A stepper motor of 0.55 N m and about 370 g has to be carried in line with a belt drive's 8 mm shaft, with a jaw coupling between them that stays within reach of a key. Measured along the shaft from the drive's side plate, a 16 mm ball bearing stands out 2.4 mm and needs centring, the coupling (19 mm across) lies from 16 to 42 mm with M4 set screws on top at 21 and 37 mm, an 8 mm flange with a 22.1 mm bore starts at 44 mm, and a 4 mm motor plate with a 22 mm bore follows, whose far side takes the motor's 2 mm long pilot. Two M4 and two M3 bolts run from the flange to the drive, at 14.5 mm toward the beam and ±13.5 mm in height, and at 9 mm away from it and ±16.5 mm; 2,000 a year, indoors.

Everything here is centred on one shaft, so this is a turned part, bored from 6061 bar, with the bolt holes and a window milled afterwards.

At the drive end a 16.01 mm seat, 2.5 mm deep, slides over the bearing and leaves it 0.1 mm of end float. At the motor end a 21.97 mm neck passes through the flange and 1.8 mm into the motor plate. There it shares the 22 mm bore with the motor's pilot, with 0.2 mm left between them. Bearing and motor are thus lined up by two diameters on one piece.

The 20 mm bore runs out through the neck, so the coupling can be put in after the housing is bolted on. That leaves the neck a wall of 1 mm, which only has to centre, since the bolts carry the load.

The body is 48 mm across to hold the bolt holes. The 14 x 34 mm window sits on top, between the two upper bolts, and opens over both set screws.

The model, in CadQuery:

```python
"""Coupling housing, stood on its drive end: z runs from the drive's side plate to the motor, y is up in use, and x points away from the beam."""

import cadquery as cq

M4_FREE = 4.5
SLIP = 0.01
LEAD_IN = 0.3
SIDE_SCREWS = [(-14.5, 13.5), (-14.5, -13.5)]
CAP_SCREWS = [(9, 16.5), (9, -16.5), (18.5, 0)]
AXLE_BEARING = (8, 16, 5, 18, 1.1)  # F688ZZ: bore, outside, width, flange and its thickness; the bearing in this housing is the plain 688ZZ, the same without the flange
AXLE_SEAT = AXLE_BEARING[1] + SLIP
TUBE_D, TUBE_L, TUBE_WINDOW, TUBE_WINDOW_AT = 48, 44, (14, 34), (-2, 24)
TUBE_BORE, TUBE_THROAT, TUBE_FLOOR = 20, 14, 6
FLANGE_T = 8
PILOT_SINK = AXLE_BEARING[2] / 2  # the rear drive bearing lies half in its side plate and half in the housing, and so centres it
NEMA_PILOT = 22
NECK_D = NEMA_PILOT - 0.03
NECK_L = FLANGE_T + 1.8


def turned(*profile):
    """A body of revolution about z from (radius, height) corners."""
    return cq.Workplane("XZ").polyline(profile).close().revolve(360, (0, 0), (0, 1))


def tube_window():
    return (
        cq.Workplane("XZ")
        .center(*TUBE_WINDOW_AT)
        .rect(*TUBE_WINDOW)
        .extrude(-TUBE_D)
        .edges("|Y")
        .fillet(4.5)
    )


seat, throat, inside, neck, top = AXLE_SEAT / 2, TUBE_THROAT / 2, TUBE_BORE / 2, NECK_D / 2, TUBE_L + NECK_L
screw_holes = (
    cq.Workplane("XY")
    .pushPoints(SIDE_SCREWS + CAP_SCREWS[:2])
    .circle(M4_FREE / 2)
    .extrude(TUBE_L)
)
tube = (
    turned((seat + LEAD_IN, 0), (TUBE_D / 2, 0), (TUBE_D / 2, TUBE_L), (neck, TUBE_L), (neck, top - LEAD_IN), (neck - LEAD_IN, top), (inside, top),
           (inside, TUBE_FLOOR), (throat, TUBE_FLOOR - 0.6 * (inside - throat)), (throat, PILOT_SINK), (seat, PILOT_SINK), (seat, LEAD_IN))
    .cut(screw_holes)
    .cut(tube_window())
)

result = tube
```
